This bracket holds the motor of a plate shaker, shaft down, over the cabinet's floor, and lets a fitter tension the belt. Measure from the floor on the motor's axis; x points to the right, y to the rear.

- The motor is 42 mm across and weighs 0.26 kg. Its face sits at height 49.5. It has a 16 mm boss, 1.5 mm high, and four M3 threads on a 30 mm circle, at 45° to x.
- On its shaft hangs a pulley, between heights 32 and 46. Its rim is 28 mm across and ends at height 39; the hub above it is 16 mm across, and leaves room for the heads of the motor's screws. The belt runs at height 35.5 to a shaft at (95.9, 25.7).
- The floor has M4 nuts at (0, ±42).
- A bearing block begins at x = 23.9. Cables limit y to ±65.

The motor must be able to move at least 3 mm away from the driven shaft. The belt's working pull is 6 N, and the cabinet shakes at up to 21 Hz. Fitters reach the bracket from above during assembly, and later through a hatch at the left. Plan for 600 a year.

The pulley hangs under the motor, so the bracket has to bridge it and leave a way out for the belt. A hat folded from 1.5 mm steel does both: a top, two legs and two feet, cut by laser, bent and zinc plated.

The legs stand 59 mm apart inside, round a 28 mm pulley, and the belt leaves through the open side. It runs only 15° from the x axis, so it pulls along the 44 mm width of the legs, where sheet is stiff, and hardly across them.

The top lies at 49.5 mm. Its 16.3 mm hole centres the motor's boss, which is as high as the sheet is thick and so does not stick out below. Four 3.4 mm holes take the motor's screws.

The feet reach y = ±50. Each has a slot for an M4 screw, which lets the bracket move 4 mm away from the driven shaft. That lengthens the belt's path by about 2 x 3.86 = 7.7 mm. At x = 22 the edge stays 1.9 mm off the bearing block.

The model, in build123d:

```python
"""Motor bracket."""

from itertools import pairwise
from build123d import *

CUT = Mode.SUBTRACT
SIDES = (-1, 1)
CLEAR = {3: 3.4, 4: 4.5, 5: 5.5}  # clearance holes
T2 = 1.5
FOOT_H = 12
DECK = FOOT_H + T2
TAKE_UP = 4
MOTOR_Z = 63
MOTOR_BOSS = 16
MOTOR_PCD = 30
BRACKET = (44, 31, 50)
BRACKET_HOLES = [(0, s * (BRACKET[2] - 8)) for s in SIDES]
MOTOR_HOLES = PolarLocations(MOTOR_PCD / 2, 4, 45).locations


def bent(along, points, t, start, end):
    """A folded strip from start to end along an axis. The points follow one face; the metal lies to their left."""
    plane = {"x": Plane.YZ.offset(start), "y": Plane.XZ.offset(-end), "z": Plane.XY.offset(start)}[along]
    face = [Vector(p) for p in points]
    left = [Vector(a.Y - b.Y, b.X - a.X).normalized() for a, b in pairwise(face)]
    other = [p + (m + n) * (t / (1 + m.dot(n))) for p, m, n in zip(face, left[:1] + left, left + left[-1:])]
    with BuildPart() as strip:
        with BuildSketch(plane) as section:
            Polygon(*face, *other[::-1], align=None)
            for p, q, (m, n) in zip(face[1:], other[1:], pairwise(left)):
                for corner, radius in zip((q, p) if m.cross(n).Z > 0 else (p, q), (t, 2 * t)):
                    fillet(section.vertices().sort_by_distance(corner)[0], radius)
        extrude(amount=end - start)
    return strip.part


def bores(seats, d, reach=6):
    """Holes that reach to both sides of each seat."""
    return [s * Solid.make_cylinder(d / 2, 2 * reach, Plane.XY.offset(-reach)) for s in seats]


width, leg, foot = BRACKET
h = MOTOR_Z - DECK
with BuildPart() as bracket:
    add(bent("x", [(foot, T2), (leg, T2), (leg, h), (-leg, h), (-leg, T2), (-foot, T2)], T2, -width / 2, width / 2))
    add(bores([Pos(0, 0, h)], MOTOR_BOSS + 0.3) + bores([Pos(0, 0, h) * p for p in MOTOR_HOLES], CLEAR[3]), mode=CUT)
    with BuildSketch():
        with Locations(BRACKET_HOLES):
            SlotCenterToCenter(2 * TAKE_UP, CLEAR[4])  # to tension the belt
    extrude(amount=T2, mode=CUT)

result = bracket.part
```
